One unwanted string of a zither has to fall silent when a wooden bar comes down over it. This pad does the damping; its neighbours on both sides may have to ring on.
- Strings are 8.1 mm apart, 0.4 to 1.8 mm thick.
- The pad is glued under the bar, whose flat underside is 7.5 mm wide. The bar can shift 0.6 mm either way across the strings.
- At rest the underside is 8.2 mm above the tops of the thickest strings and 9 mm above the thinnest. Strummed strings need 1.5 mm free.
- The bar normally comes down 3 mm, tilting a little, and 4 mm at the very most.
- It must land without a click.
- 28 per instrument, 84,000 a year.

Felt is soft enough to land quietly and to close round a thin wire. At 84,000 a year the pad should be a plain block, die-cut from stock sheet with no second operation.

**Thickness:** 6 mm. That leaves 2.2 to 3.0 mm free at rest. At 3 mm of travel the thick strings are pressed by 0.8 mm, while the thinnest are only just touched; they rely on the bar's tilt. The last millimetre of travel is there for that and for wear.

**Across the strings:** 7.1 mm, 1 mm less than the pitch. With the bar shifted 0.6 mm, the damped string still lies 2.9 mm inside the pad's edge, and the thickest ringing neighbour stays 3 mm clear.

**Along the strings:** 6.5 mm, so that the pad stays 0.5 mm inside each side of the bar and a slight error in gluing doesn't show.

The part in CadQuery (millimetres):

```python
"""Single pad."""

import cadquery as cq

STRING_PITCH = 8.1
PAD_W, PAD_H, PAD_SHORT = 6.5, 6, 1


def make_pad(strings):
    """A felt that damps so many neighbouring strings."""
    return cq.Workplane("XY").box(
        PAD_W, strings * STRING_PITCH - PAD_SHORT, PAD_H, centered=(True, True, False)
    )


result = make_pad(1)
```
